The optical encoder of a servo motor needs a base that joins its light source and its board. z = 0 is the bracket's deck.
- Bracket: pilot 19.97 mm, 2 high; M2.5 threads at radius 22, 90° and 270°. The base must turn 3° either way for trimming, then lock.
- Board: front face at z = 12; M2.5 screws at radius 21, 0°, 120° and 240°; two 2.5 x 6 dowels at radius 21, 30° and 300°, 2.5 mm proud.
- Glass disc: 33 mm, turning between z = 9.5 and 10.5, on a hub 18 mm across at most.
- Light source: can 4.7 x 5.5 mm with a 5.4 mm rim, at radius 14.5, 60°, lens 1 to 2 mm below the disc; its two wires leave outward.
- Cable cores rise beyond x = -19.3.
- Cover: 51 mm bore.

It runs at up to 105 °C. We need 20,000 a year.

Posts, tower and ring at several heights come out of one die, so the carrier is cast in A380. The seat, bore and post tops are machined and the dowel holes reamed, because they set the sensor's gap and place.

The base is a 50 mm ring, 2.5 mm thick, with a 20 H7 bore that turns on the pilot. Slots round the two fixing screws allow 3° either way. A flat at x = -19.1 clears the cable's cores.

Three screw posts and two dowel posts, 5.5 mm across at the top, carry the board at 12 mm. They merge into a ring wall round the disc, which stiffens them. The wall clears the disc by about 0.6 mm.

The light source enters a 4.8 mm hole in a tower from below. Its rim stops it with the lens at 8 mm, 1.5 mm under the disc. A slot in the base leads its wires out.

The part in CadQuery (millimetres):

```python
"""Encoder carrier."""

from math import cos, radians, sin, sqrt, tan
import cadquery as cq

STOCK = 0.4  # machining stock on the die castings
CORE_DRAFT = 2
PIN_DRAFT = 3
LEAD_IN = 0.5
M25_CLEAR = 2.9
DOWEL_D = 2.5
DOWEL_TIGHT = 0.02
DOWEL_DRILL_DEPTH = 4.5
CARRIER_PILOT_D = 20
CARRIER_D, CARRIER_T, CARRIER_FLAT = 50, 2.5, 19.1
SHROUD_ID, SHROUD_WALL, SHROUD_H = 33.8, 2, 10.5
POST_R, POST_D, POST_H, POST_ANGLES, DOWEL_ANGLES = 21, 5.5, 12, (0, 120, 240), (30, 300)
POST_DRILL_DEPTH = 8.2
CARRIER_SCREW_R, CARRIER_SCREW_ANGLES, CARRIER_SWING = 22, (90, 270), 3  # the swing is in degrees either way, for trimming
TRACK_R, OPTIC_ANGLE = 14.5, 60
TOWER_D, TOWER_H, EMITTER_HOLE, WIRE_WAY_W = 8, 7.5, 4.8, 5.8


def slope(angle):
    return tan(radians(angle))


def polar(r, angle):
    return r * cos(radians(angle)), r * sin(radians(angle))


POSTS = [polar(POST_R, a) for a in POST_ANGLES]
DOWEL_POSTS = [polar(POST_R, a) for a in DOWEL_ANGLES]
OPTIC = polar(TRACK_R, OPTIC_ANGLE)

base_top = cq.Workplane("XY", origin=(0, 0, CARRIER_T))
post_top = cq.Workplane("XY", origin=(0, 0, POST_H))

# base ring, with its flat and the pilot bore
flat_y = sqrt((CARRIER_D / 2) ** 2 - CARRIER_FLAT**2)
carrier = (
    base_top.moveTo(-CARRIER_FLAT, -flat_y)
    .threePointArc((CARRIER_D / 2, 0), (-CARRIER_FLAT, flat_y))
    .close()
    .extrude(-CARRIER_T, taper=CORE_DRAFT)
    .moveTo(0, 0)
    .hole(CARRIER_PILOT_D)
    .faces("<Z")
    .edges(cq.selectors.RadiusNthSelector(0))
    .chamfer(LEAD_IN)
)

# wire way, open at the rim, and the screw slots
carrier = (
    carrier.copyWorkplane(base_top)
    .pushPoints([polar(TRACK_R + CARRIER_D / 4, OPTIC_ANGLE)])
    .slot2D(CARRIER_D / 2 + WIRE_WAY_W, WIRE_WAY_W, OPTIC_ANGLE)
    .cutBlind(-CARRIER_T, taper=-PIN_DRAFT)
)
for angle in CARRIER_SCREW_ANGLES:
    carrier = (
        carrier.copyWorkplane(base_top)
        .pushPoints([polar(CARRIER_SCREW_R, angle)])
        .slot2D(2 * CARRIER_SCREW_R * sin(radians(CARRIER_SWING)) + M25_CLEAR, M25_CLEAR, angle + 90)
        .cutBlind(-CARRIER_T, taper=-PIN_DRAFT)
    )

# shroud, drafted on both sides
shroud_r, lean = SHROUD_ID / 2, (SHROUD_H - CARRIER_T) * slope(CORE_DRAFT)
shroud = (
    cq.Workplane("XZ")
    .polyline([
        (shroud_r, CARRIER_T),
        (shroud_r + SHROUD_WALL, CARRIER_T),
        (shroud_r + SHROUD_WALL - lean, SHROUD_H),
        (shroud_r + lean, SHROUD_H),
    ])
    .close()
    .revolve(360, (0, 0), (0, 1))
)

# posts are POST_D at their raw height, before the stock comes off
post_l = POST_H + STOCK - CARRIER_T
posts = (
    base_top.pushPoints(POSTS + DOWEL_POSTS)
    .circle(POST_D / 2 + post_l * slope(CORE_DRAFT))
    .extrude(POST_H - CARRIER_T, taper=CORE_DRAFT)
)
tower = (
    base_top.pushPoints([OPTIC])
    .circle(TOWER_D / 2)
    .extrude(TOWER_H - CARRIER_T, taper=CORE_DRAFT)
)

result = (
    carrier.union(shroud)
    .union(posts)
    .union(tower)
    .copyWorkplane(post_top)
    .pushPoints([OPTIC])
    .hole(EMITTER_HOLE)
    .pushPoints(POSTS)
    .hole(2.5, POST_DRILL_DEPTH)  # M2.5
    .pushPoints(DOWEL_POSTS)
    .hole(DOWEL_D - DOWEL_TIGHT, DOWEL_DRILL_DEPTH)
)
```
